Please design the bearing bush on which a folding propeller blade swings. An M4 screw runs through it and clamps it between two flat aluminium faces, the hub below and a cover plate above. The blade must stay free to turn however tight the screw is.

From the hub upward, these parts lie round the bush:
- a slip washer, 1 mm thick
- the blade's root, glass-filled nylon, 8 mm thick with a 10.2 mm eye
- a thrust washer, 1.5 mm thick
- a disc spring, 1.15 mm high when free, which gives the wanted 245 N at 0.7 mm

Washers and spring have 10.2 mm bores as well. In flight the blade pulls sideways on the bush with 1,650 N. It swings only when it is folded by hand and when it lines itself up at start. Rain and crop spray reach the joint. Twelve go into each machine, 3,600 a year.

The bush's length sets the spring's force, so it follows from the stack: 1 + 8 + 1.5 + 0.7 = 11.2 mm. The screw then clamps metal on metal, and the blade feels only the spring's 245 N.

The outside is 10 mm, which leaves 0.2 mm of play in the eye and the washers. Over the root's 8 mm the blade presses with 1,650 / (10 × 8) = 21 MPa. The 4.1 mm bore keeps the M4 screw close to the centre, and the wall of nearly 3 mm gives broad end faces against the aluminium.

I turn it from stainless 303 bar. This grade cuts freely, which counts at 3,600 a year, and after passivating it stands rain and spray. A plain tube shape needs only turning, boring and parting off, and then a countersink in the parted end. The 0.2 mm chamfers on the outer edges remove burrs that would hold the faces apart or scrape the eye. The bore's two edges have the same chamfer, because a burr left there by drilling or parting off would hold the faces apart as well.

CAD program (CadQuery, mm):

```python
"""Blade bush."""

import cadquery as cq

PIVOT_D = 10
ROOT_T = 8
SLIP_T = 1
THRUST_T = 1.5
SPRING_GAP = 0.7
BUSH_BORE = 4.1
BUSH_EDGE = 0.2
BUSH_L = SLIP_T + ROOT_T + THRUST_T + SPRING_GAP  # the screw clamps the bush between hub and plate; a disc spring holds the root flat with 245 N, and it swings on the bush

bore = BUSH_BORE
outside = PIVOT_D
length = BUSH_L

result = (
    cq.Workplane("XY")
    .circle(outside / 2)
    .circle(bore / 2)
    .extrude(length)
    .edges("%CIRCLE")
    .chamfer(BUSH_EDGE)  # the bore's edges too
)
```
